- Arm on a rover's mast that holds an air sensor and a downward-looking infrared thermometer behind the rover. A pupil slides it up and down and locks it by hand.
- Datum: mast axis, at the arm's top face; u rearward, v right, z up.
- Mast: 6.35 mm dowel. A 2.4 mm sensor lead is tied to its front at z -40 and to its right side at z 37. Between these ties it bows out to the right, and the arm's clamp must slide past it.
- Two boards, 24 x 20 mm, lie on top at u 33 and u 106. Each has 2.2 mm screws from below at v ±7.2.
- The thermometer hangs from the second board: can 8.2 mm across, flange 9.1 x 0.8 mm, with a 0.8 mm wide tab reaching 5.7 mm out at 225 degrees. A shade, 22 x 20 mm, is screwed on below it.
- A 6.35 mm post stands at u 12, its top at z -22. The arm must be able to drop 5 mm from here.
- A second lead runs along the top and needs tying.
- Load: boards and sensors, under 30 g. Sun. 40 a year.

The load is tiny, so stiffness and a steady aim decide the shape. The arm is a plate 20 mm wide and 3 mm thick with a 5 mm wide spine below; together they are 15 mm deep at the mast and 6 mm further out. It prints in PETG top face down, flat on the bed, with the layers along the arm.

The clamp is a 17 mm square block, 23 mm tall. In its 6.7 mm bore the play would let the thermometer droop about 0.35 / 23 x 106 = 1.6 mm before the thumb screw takes it up. The block's rear face is 8.5 mm from the mast axis, so it passes the post with 0.3 mm to spare. The spine's underside then meets the post's top after 7 mm.

The mast's lead bows out past the block's right side. A slot there, open at the top, 7 mm deep at the mast and 14 mm at the outer face, gives it room when the arm is slid up towards the lead's upper tie. The thermometer's flange sits in a recess with a notch for its tab. One cable tie passes through the spine near the mast, so that the lead's pull stays off the plugs.

CAD program (FreeCAD, mm):

```python
"""Boom. The mast's axis is z; the top face lies on z = 0."""

import FreeCAD as App
import Part
from FreeCAD import Vector

SIDES = (-1, 1)  # left, right
LEAD_IN = 0.5
DOWEL_BORE = 6.7
M4_CLEAR = 4.5
INSERT_M4 = 5
INSERT_M4_L = 4
TAPPER_CLEAR = 2.6
TIE_SLOT = (2, 3.5)
CAN_D = 8.2
CAN_FLANGE = 9.1
CAN_RIM = 0.8
CAN_TAB_W, CAN_TAB_R, CAN_TAB_TURN, CAN_PLAY = 0.8, 5.7, 225, 0.4  # its index tab, between legs 1 and 4
BOOM_L = 118
BOOM_W = 20
BOOM_T = 3
CLAMP_D, CLAMP_H, CLAMP_PINCH = 17, 23, 15
LEAD_WAY = (4.5, 7, 14)  # width, depth at the mast and outside: room for the mast's lead when the boom is up
GUSSET_T, GUSSET_H, GUSSET_L, SPINE_H, SPINE_L = 5, 15, 48, 6, 92
AIR_U, IR_U, BOOM_TIES = 33, 106, (12, 54, 78)
SENSOR_HOLE_V = 7.2
X, Z = Vector(1, 0, 0), Vector(0, 0, 1)


def prism(points, along):
    """The closed outline through points, extruded along a vector."""
    return Part.Face(Part.makePolygon(points + [points[0]])).extrude(along)


def bore(part, origin, out, d, depth, lead=LEAD_IN):
    """A hole with a lead-in, into the face at origin that looks along out."""
    part = part.cut(Part.makeCylinder(d / 2, depth, origin, -out))
    if lead:
        part = part.cut(Part.makeCone(d / 2 + lead, d / 2, lead, origin, -out))
    return part


def pinch(part, origin, out, depth, insert_l=INSERT_M4_L):
    """Seat of a thumb screw's insert, and the way on to the dowel."""
    part = bore(part, origin, out, INSERT_M4, insert_l + 0.4, 0.3)
    return bore(part, origin, out, M4_CLEAR, depth, 0)


def can_seat(depth, play=CAN_PLAY):
    """Room for a TO-39 flange with its index tab, and play all round."""
    flange = Part.makeCylinder((CAN_FLANGE + play) / 2, depth, Vector(0, 0, -depth))
    width = CAN_TAB_W + 2 * play
    tab = Part.makeBox(CAN_TAB_R + play, width, depth, Vector(0, -width / 2, -depth))
    tab.rotate(Vector(0, 0, 0), Z, CAN_TAB_TURN)
    return flange.fuse(tab).removeSplitter()


r = CLAMP_D / 2
plate = prism(
    [Vector(x, y, 0) for x, y in (
        (0, -r), (2 * r, -BOOM_W / 2), (BOOM_L, -BOOM_W / 2),
        (BOOM_L, BOOM_W / 2), (2 * r, BOOM_W / 2), (0, r))],
    Vector(0, 0, -BOOM_T))
plate = plate.makeFillet(2, [e for e in plate.Edges
                             if e.CenterOfMass.x > BOOM_L - 0.01 and e.BoundBox.ZLength > BOOM_T / 2])

clamp = Part.makeBox(CLAMP_D, CLAMP_D, CLAMP_H, Vector(-r, -r, -CLAMP_H))
clamp = clamp.makeFillet(4, [e for e in clamp.Edges if e.BoundBox.ZLength > CLAMP_H / 2])
clamp = clamp.makeChamfer(1, [e for e in clamp.Edges if e.CenterOfMass.z < -CLAMP_H + 0.01])

gusset = prism(
    [Vector(x, -GUSSET_T / 2, z) for x, z in (
        (r, -BOOM_T), (r, -GUSSET_H), (r + 7, -GUSSET_H),
        (GUSSET_L, -SPINE_H), (SPINE_L - 4, -SPINE_H), (SPINE_L, -BOOM_T))],
    Vector(0, GUSSET_T, 0))

part = plate.fuse(clamp).fuse(gusset).removeSplitter()

# the first tie passes through the gusset
part = part.cut(Part.makeBox(
    TIE_SLOT[1], GUSSET_T, TIE_SLOT[0],
    Vector(BOOM_TIES[0] - TIE_SLOT[1] / 2, -GUSSET_T / 2, -SPINE_H - TIE_SLOT[0])))
for u in (AIR_U, IR_U):
    for s in SIDES:
        part = bore(part, Vector(u, s * SENSOR_HOLE_V, -BOOM_T), -Z, TAPPER_CLEAR, BOOM_T, 0.3)
part = bore(part, Vector(IR_U, 0, 0), Z, CAN_D + CAN_PLAY, BOOM_T)
part = part.cut(can_seat(CAN_RIM + 0.2).translated(Vector(IR_U, 0, 0)))
part = bore(part, Vector(0, 0, 0), Z, DOWEL_BORE, CLAMP_H)
part = bore(part, Vector(0, 0, -CLAMP_H), -Z, DOWEL_BORE, 1)
part = pinch(part, Vector(-r, 0, -CLAMP_PINCH), -X, r)
lead_way = prism(
    [Vector(-LEAD_WAY[0] / 2, y, z) for y, z in (
        (0, 0), (0, -LEAD_WAY[1]), (DOWEL_BORE / 2 + 1.4, -LEAD_WAY[1]),
        (r, -LEAD_WAY[2]), (r, 0))],
    Vector(LEAD_WAY[0], 0, 0))
part = part.cut(lead_way)

result = part.removeSplitter()
Part.show(result)
```
